Behind the drawer of a tall cabinet, something has to hold up the rear of the shelf above and keep the lower carcass square, as the front there is open.

Heights are from the base's upper face, depths from the carcass's front edge. The sides stand 867 apart, and each has a groove for the back sheet starting 344 back. The shelf's underside is 238 up. The drawer and its runners reach 300 back, and a strip on the back sheets begins 343 back, so the part lives between those two.

It takes about 130 N down from the shelf, plus any sideways push on the cabinet. The base is 18 thick and open to screws from below. The back sheets go on later and cover the rear. 10,000 a year, for dry rooms, assembled by the buyer with a screwdriver.

A low rail would carry 130 N, but it would have to span the 867 and would do little against sideways push. A full-height panel stands on the base along its whole length and is held at all four corners, so it does both jobs. It is 867 x 238 in 15 mm foil-faced MDF.

I centre it 332.5 back. Its dowels in the sides then end 7.5 short of the groove, and the drawer has 25 clear.

Six cams sit in the rear face, where the back sheets will hide them: two at each end and two along the top, 190 either side of the middle. Eight dowels take the shear. The lower edge has pilots for two 5 x 50 screws up through the base, which cost less than cams and can't be seen. No edge shows once the drawer is in, so none is banded. Sawing and CNC boring make it.

CAD program (CadQuery, mm):

```python
"""Rear panel. The origin is its centre, 119 above the base and 332.5 back from the carcass's front edge; Y points to the rear, Z up."""

import cadquery as cq

HANDS = (-1, 1)
SLAB, BOARD = 18, 15  # top and base; all other boards
INSIDE = 867  # between the sides
REAR_PANEL_H = 238
WALL_X = INSIDE / 2
PITCH, INSET = 32, 40  # 32 mm system: a dowel from its cam; a cam from the panel's corner
REAR_CAM_X = 190
CAM_D = 15
CAM_DEEP = 12.5
CAM_REACH = 30
PIN_BORE = 8
DOWEL_D, DOWEL_L, DOWEL_IN, DOWEL_ROOM = 8, 30, 10, 0.5  # dowel 8 x 30, DOWEL_IN of it in the face, with room at each end
SCREW_PILOT = 3.5
BASE_SCREW_L = 50

TOP_Z = REAR_PANEL_H / 2
OUTER_Z, INNER_Z = TOP_Z - INSET, TOP_Z - INSET - PITCH
OUTER_X, INNER_X = REAR_CAM_X, REAR_CAM_X - PITCH
DOWEL_BORE = DOWEL_L - DOWEL_IN + DOWEL_ROOM


def holes(plane, origin, places, d, depth):
    """Bores from a workplane; a negative depth runs against its normal."""
    return cq.Workplane(plane, origin=origin).pushPoints(places).circle(d / 2).extrude(depth)


panel = cq.Workplane("XY").box(INSIDE, BOARD, REAR_PANEL_H)

# Cam housings
cams = [(h * (WALL_X - CAM_REACH), v * OUTER_Z) for h in HANDS for v in HANDS]
cams += [(h * OUTER_X, TOP_Z - CAM_REACH) for h in HANDS]
panel = panel.cut(holes("XZ", (0, BOARD / 2, 0), cams, CAM_D, CAM_DEEP))

# Ends: pins and dowels
for h in HANDS:
    end = (h * WALL_X, 0, 0)
    panel = panel.cut(holes("YZ", end, [(0, -OUTER_Z), (0, OUTER_Z)], PIN_BORE, -h * CAM_REACH))
    panel = panel.cut(holes("YZ", end, [(0, -INNER_Z), (0, INNER_Z)], DOWEL_D, -h * DOWEL_BORE))

# Top edge: pins and dowels; bottom edge: dowels and screws
top, foot = (0, 0, TOP_Z), (0, 0, -TOP_Z)
outer, inner = [(-OUTER_X, 0), (OUTER_X, 0)], [(-INNER_X, 0), (INNER_X, 0)]
panel = panel.cut(holes("XY", top, outer, PIN_BORE, -CAM_REACH))
panel = panel.cut(holes("XY", top, inner, DOWEL_D, -DOWEL_BORE))
panel = panel.cut(holes("XY", foot, inner, DOWEL_D, DOWEL_BORE))
panel = panel.cut(holes("XY", foot, outer, SCREW_PILOT, BASE_SCREW_L - SLAB + 1))

result = panel
```
